In our steering servo, a motor pinion drives this wheel at 5:1, and the wheel turns a small steel pinion fixed in its middle. It reverses whenever the driver corrects, so its inertia counts.

Heights start at the foot of the steel pinion. That pinion has 12 teeth, module 0.3, 20 degrees, shift +0.5, thinned by 0.01 mm. Its teeth are shortened to 3.9 mm diameter from 0 to 1.2 mm; above that they are full, 4.5 mm across. The motor pinion has 10 teeth, module 0.3, shift +0.35, thinned by 0.02 mm. It stands 9.0 mm away and reaches from −0.8 to 1.2 mm. Backlash between them: 0.06 mm.

The housing's slot is open from 0 to 1.5 mm, and another gear turns above 1.4. The motor gives 24 mN m at most and 19,100 rpm. We build 3,000 servos a year.

The wheel carries 24 x 5 = 120 mN m, which is 16 N at its teeth. That is little enough for aluminium, so I use 7075-T6. It weighs about 0.45 g; steel would weigh nearly three times as much. The motor feels the wheel's inertia divided by 5 x 5: 0.5 g mm² in aluminium or 1.4 in steel, beside roughly 90 for its own rotor. So steel would slow a reversal by only about 1%, a small gain for aluminium, but one that costs no strength we need.

It has 50 teeth with a shift of −0.35, thinned by 0.04 mm, and measures 15.4 mm over the tips. At 1.0 mm thick it lies from 0.2 to 1.2 mm, clear of the slot's floor and of the gear above.

The blank is turned from bar, the centre hole broached and the teeth hobbed. That hole has twelve teeth of its own, which take the pinion's shortened ones. The flanks carry the torque, and 0.02 mm of interference over the tips holds the two together. The pinion enters from above until its full teeth meet the wheel. A 0.3 mm chamfer at 45 degrees guides it in: it opens the hole from 3.38 to 3.98 mm at the top face, just past the shortened teeth, which measure 3.9 mm. A 0.15 mm chamfer would open it to only 3.68 mm and fall short of their tips. The full teeth, 4.5 mm across, still seat outside the chamfer. It shortens the hole's own teeth by 0.3 mm at their crests but only 0.05 mm at their roots; shared by all twelve, 120 mN m then presses their flanks at about 27 MPa, which 7075-T6 bears easily.

CAD program (build123d, mm):

```python
"""First wheel. z = 0 is its underside, 0.2 mm above the foot of the steel pinion."""

from math import acos, cos, pi, radians, sin, tan
from typing import NamedTuple
from build123d import *

LEAD_IN = 0.3  # chamfer at the mouths of holes


class Gear(NamedTuple):
    """A 20 degree involute spur gear, its teeth thinned by the backlash."""
    module: float
    teeth: int
    shift: float
    backlash: float

    @property
    def tip_r(self):
        return self.module * (self.teeth / 2 + 1 + self.shift)

    @property
    def root_r(self):
        return self.module * (self.teeth / 2 - 1.25 + self.shift)

    @property
    def base_r(self):
        return self.module * self.teeth / 2 * cos(PRESSURE_ANGLE)

    @property
    def stub_r(self):
        """Radius of the shortened teeth by which a pinion is pressed into its wheel."""
        return self.module * (self.teeth + 1) / 2


PRESSURE_ANGLE, ROOT_ROUND = radians(20), 0.35
WHEEL_1 = Gear(0.3, 50, -0.35, 0.04)
PINION_1 = Gear(0.3, 12, 0.5, 0.01)
STUB_GRIP = 0.02  # interference over the tips of a pinion in its wheel, whose flanks carry the torque
WHEEL_1_T = 1.0


def polar(r, angle):
    return r * cos(angle), r * sin(angle)


def lead_in(d, z, inward, at=((0, 0),), size=LEAD_IN):
    """Chamfers the mouth, at height z, of holes that run up (inward = 1) or down (-1) from it."""
    with Locations(*((x, y, z + inward * size / 2) for x, y in at)):
        Cone(d / 2 + size * (inward > 0), d / 2 + size * (inward < 0), size, mode=Mode.SUBTRACT)


def half_tooth(gear, r):
    """Half the angle that a tooth fills at radius r."""
    involute = lambda angle: tan(angle) - angle
    thickness = gear.module * (pi / 2 + 2 * gear.shift * tan(PRESSURE_ANGLE)) - gear.backlash
    return thickness / (gear.module * gear.teeth) + involute(PRESSURE_ANGLE) - involute(acos(min(1, gear.base_r / r)))


def teeth_face(gear, tip=None, cut_at=None):
    """The outline of a gear with rounded roots and a tooth on +x; tip shortens the teeth, cut_at fills the roots up to a circle."""
    tip, root = tip or gear.tip_r, cut_at or gear.root_r
    foot, pitch = cut_at or max(gear.base_r, root + ROOT_ROUND * gear.module), 2 * pi / gear.teeth
    flank = lambda k, r, side: polar(r, k * pitch + side * half_tooth(gear, r))
    edges = []
    for k in range(gear.teeth):
        edges += [Edge.make_three_point_arc(*(flank(k, r, side) for r in (foot, (foot + tip) / 2, tip))) for side in (-1, 1)]
        edges.append(Edge.make_three_point_arc(flank(k, tip, -1), polar(tip, k * pitch), flank(k, tip, 1)))
        edges.append(Edge.make_three_point_arc(flank(k, foot, 1), polar(root, (k + 0.5) * pitch), flank(k + 1, foot, -1)))
    return upward(Face(Wire.combine(edges)[0]))


def upward(face):
    return face if face.normal_at().Z > 0 else -face


def socket_face(pinion):
    """The toothed hole of a wheel, which grips the shortened teeth of its pinion."""
    return teeth_face(pinion, pinion.stub_r - STUB_GRIP / 2, pinion.base_r)


gear = WHEEL_1
pinion = PINION_1
thickness = WHEEL_1_T

with BuildPart() as wheel:
    with BuildSketch():
        add(teeth_face(gear))
        add(socket_face(pinion), mode=Mode.SUBTRACT)
    extrude(amount=thickness)
    lead_in(2 * pinion.base_r, thickness, -1)  # opens to 3.98, past the pinion's shortened teeth at 3.9

result = wheel.part
```
